A short shaft takes a belt's drive into the gear set of a robot's wrist, at up to 5,000 rpm and 0.33 N m. Count z from the gear set's input face, outward to the belt. Along it sit:

- a 5 × 11 × 3 bearing from −17.1 to −14.1, pushed outward by a 40 N spring
- the wave generator, bore 8, from −13 to 0, with an M3 set screw at −9.5
- a lip seal for a 10 mm shaft, 0.5 to 3.5
- an 8 × 16 × 5 bearing from 3.5 to 8.5, which locates the shaft
- a toothed pulley, bore 8, from 10 to 21.5, with an M3 set screw at 19

The belt pulls with 60 N at z = 13.5. Grease fills the inner side and must never reach the belt. One per robot, 1,000 a year.

Strength is not the issue: 60 N acting 7.5 mm beyond the bearing's middle bends the 8 mm shaft with 450 / 50 = 9 MPa. The seal decides the material. At 5,000 rpm its lip runs at 2.6 m/s, and a soft track would wear and let grease out. So I use C45, induction harden the 10 mm collar to 55 HRC and plunge grind it.

That collar, from 0 to 3.5, does three jobs. It is the seal's track, the generator stops against its inner side, and the locating bearing against its outer side.

The rest is turned from both ends: 8 mm for generator, bearing and pulley, and 5 mm for the small bearing. A 6.5 mm step beside the latter touches only its inner ring, so the spring's 40 N passes into the shaft without rubbing.

Both set screws bear on milled flats, 3.5 mm from the axis. They cannot slip round, and their burrs stay below the 8 mm fit when the parts are drawn off.

The part in build123d (millimetres):

```python
"""J5 input shaft. z counts from the wrist's centre, outward to the belt; the gear set's input face, the brief's zero, is at J5_INPUT = 43.5."""

import math
from dataclasses import dataclass
from build123d import *

BREAK = 0.3  # chamfer of turned edges
HTD_GROOVES, HTD_FLARE = {3: (1.28, 0.91, 0.3), 5: (2.16, 1.6, 0.48)}, 7  # HTD 3M and 5M: depth, root radius and tip radius; flare of each flank


def polar(radius, angle, centre=(0, 0)):
    return centre[0] + radius * math.cos(math.radians(angle)), centre[1] + radius * math.sin(math.radians(angle))


def ring(circle, count, start=0, centre=(0, 0)):
    return [polar(circle / 2, start + 360 * k / count, centre) for k in range(count)]


@dataclass(frozen=True, eq=False)
class Turned:
    """A turned body: from z = start, steps of (diameter, z at its end), outside and inside."""

    start: float
    outside: list
    inside: list = ()

    @property
    def end(self):
        return self.outside[-1][1]

    def contour(self, inner=False, edge=BREAK):
        """(radius, z) along the outside or the bore, with every standing edge chamfered."""
        steps, out, z0, points = self.inside if inner else self.outside, -1 if inner else 1, self.start, []
        for k, (d, z1) in enumerate(steps):
            r = d / 2
            stands = [edge and d and not (0 <= n < len(steps) and out * steps[n][0] > out * d) for n in (k - 1, k + 1)]
            points += [(r - out * edge, z0), (r, z0 + edge)] if stands[0] else [(r, z0)]
            points += [(r, z1 - edge), (r - out * edge, z1)] if stands[1] else [(r, z1)]
            z0 = z1
        return points or [(0, self.start), (0, self.end)]


@dataclass(frozen=True, eq=False)
class Motor:
    """An AC servo motor: flange face on z = 0, shaft along +z, sockets toward +x."""

    frame: float
    flange: float
    pilot: float
    circle: float
    screw: int
    shaft: float
    reach: float
    rotor: float
    stator: float
    brake: float
    encoder: float

    @property
    def bolts(self):
        return ring(self.circle, 4 if self.frame > 40 else 2, 45)

    @property
    def length(self):
        return self.stator + self.brake + self.encoder


@dataclass(frozen=True, eq=False)
class Pulley:
    """An HTD pulley: teeth from z = 0 up, flange and hub below."""

    pitch: int
    teeth: int
    width: float
    hub: float
    hub_length: float
    bores: list
    screw: int
    screw_z: float = 0
    screw_angles: tuple = ()

    @property
    def outside(self):
        return round(self.pitch * self.teeth / math.pi - {3: 0.76, 5: 1.14}[self.pitch], 2)

    @property
    def groove(self):
        """Half of the groove that opens toward +x: its bottom, both ends of its flank, and where its tip radius meets the rim."""
        (depth, root, tip), rim = HTD_GROOVES[self.pitch], self.outside / 2
        centre = rim - depth + root, 0
        along, across = polar(centre[0], -HTD_FLARE)
        flank = math.sqrt((rim - tip) ** 2 - (across + root + tip) ** 2) - along
        foot = polar(root, 90 + HTD_FLARE, centre)
        top = polar(flank, HTD_FLARE, foot)
        return (rim - depth, 0), foot, top, tuple(v * rim / (rim - tip) for v in polar(tip, 90 + HTD_FLARE, top))

    @property
    def blank(self):
        return Turned(-self.hub_length, [(self.hub, 0), (self.outside, self.width)], self.bores)


MOTOR_50 = Motor(40, 5, 30, 46, 4, 8, 17, 20, 40, 24, 28)
FLAT = 3.5  # from the axis to the flat of the 8 mm shafts
SPLINE_THICK = 6
CUP_LENGTH = 23.5
CUP_BOSS_THICK = 2.4
BEARINGS = {"618/5": (5, 11, 3), "688": (8, 16, 5), "6805": (25, 37, 7), "6809": (45, 58, 7), "6814": (70, 90, 10), "CRBH 258": (25, 41, 8)}
WRIST_PULLEY = Pulley(3, 24, 6.5, 27, 5, [(MOTOR_50.shaft + 0.03, 6.5)], 3, -2.5, (0,))
WRIST_BELT_Y, WRIST_BELT = 54, 6  # each belt runs between the hub of the motor's pulley, inside, and that of the shaft's, outside
J5_INPUT = 43.5
J5_OUTPUT = J5_INPUT - CUP_LENGTH
SHAFT, SHAFT_BEARING, BEARING_WIDTH = BEARINGS["688"]
INPUT_SEAL = (10, 17, 3)
SHAFT_TIP = WRIST_BELT_Y + WRIST_BELT + WRIST_PULLEY.hub_length
PULLEY_FLAT = (SHAFT_TIP - WRIST_PULLEY.hub_length - 1, SHAFT_TIP)
J5_CAP_BEARING = J5_INPUT + 3.5
HUB_SHAFT, HUB_BEARING, HUB_BEARING_WIDTH = BEARINGS["618/5"]  # open, without shields: the grease passes through it into the cup
CUP_FLOOR = J5_OUTPUT + CUP_BOSS_THICK
HUB_BEARING_AT = CUP_FLOOR + 4
HUB_END = HUB_BEARING_AT + HUB_BEARING_WIDTH
J5_SHAFT = Turned(HUB_BEARING_AT, [(HUB_SHAFT, HUB_END), (6.5, HUB_END + 1), (SHAFT, J5_INPUT), (INPUT_SEAL[0], J5_CAP_BEARING), (SHAFT, SHAFT_TIP)])
J5_SHAFT_FLATS = [(HUB_END + 1, J5_INPUT - SPLINE_THICK), PULLEY_FLAT]


def block(xs, ys, zs):
    return Solid.make_box(*(abs(b - a) for a, b in (xs, ys, zs)), Plane((min(xs), min(ys), min(zs))))


def spun(points, radii=None):
    """A profile of (radius, z), revolved about z; radii rounds the corners that it lists by index."""
    with BuildPart() as body:
        with BuildSketch(Plane.XZ) as profile:
            with BuildLine():
                Polyline(*points, close=True)
            make_face()
            for k, radius in (radii or {}).items():
                fillet(profile.vertices().sort_by_distance(points[k])[0], radius)
        revolve(axis=Axis.Z)
    return body.part


def turned(sizes, edge=BREAK):
    """The solid of a Turned."""
    return spun(sizes.contour(False, edge) + sizes.contour(True, edge)[::-1])


def take(*solids):
    add(list(solids), mode=Mode.SUBTRACT)


sizes = J5_SHAFT
flats = J5_SHAFT_FLATS

with BuildPart() as shaft:
    add(turned(sizes))
    take(*[block((FLAT, SHAFT), (-SHAFT, SHAFT), span) for span in flats])

result = shaft.part
```
